On a gantry's track, each rail clip is pushed sideways by an M12 x 35 screw to align the rail, and something fixed must hold that screw. It stands on a steel seat plate that is 100 mm wide along the rail and ends 125 mm from the rail's centreline. The clip's back lies at 86 mm, and the screw's axis runs level, 13 mm above the plate. When one of the gantry's drives stalls, the rail can push back through the screw with 7.5 kN. A year's machines take 1,760 of these, exposed to slag and grit.

This is a short post loaded at screw height, so the moment at its foot is 7,500 × 13 = 97.5 N m. Sawn from S235 flat bar, 40 mm wide and 20 mm thick, it has a section modulus of 40 × 20² / 6 = 2,670 mm³ and sees 37 MPa.

The 20 mm also gives the M12 thread a long hold, so the screw stays square to the clip. The lug is 28 mm high, which leaves 9 mm of metal above the 12 mm hole. Set with its middle 106 mm from the rail's centreline, it stands 10 mm clear of the clip and leaves 9 mm of seat plate outside for the weld. One saw cut and one tapped hole finish it; a bent bracket would need more work and be less stiff.

CAD program (CadQuery, mm):

```python
"""Adjuster lug."""

import cadquery as cq

LUG_W = 40
LUG_T = 20
LUG_H = 28
LUG_SCREW_Z = 13

result = (
    cq.Workplane("XY")
    .box(LUG_T, LUG_W, LUG_H, centered=(True, True, False))
    .cut(
        cq.Workplane("YZ", origin=(-LUG_T / 2, 0, LUG_SCREW_Z))
        .circle(12 / 2)
        .extrude(LUG_T)
    )
)
```
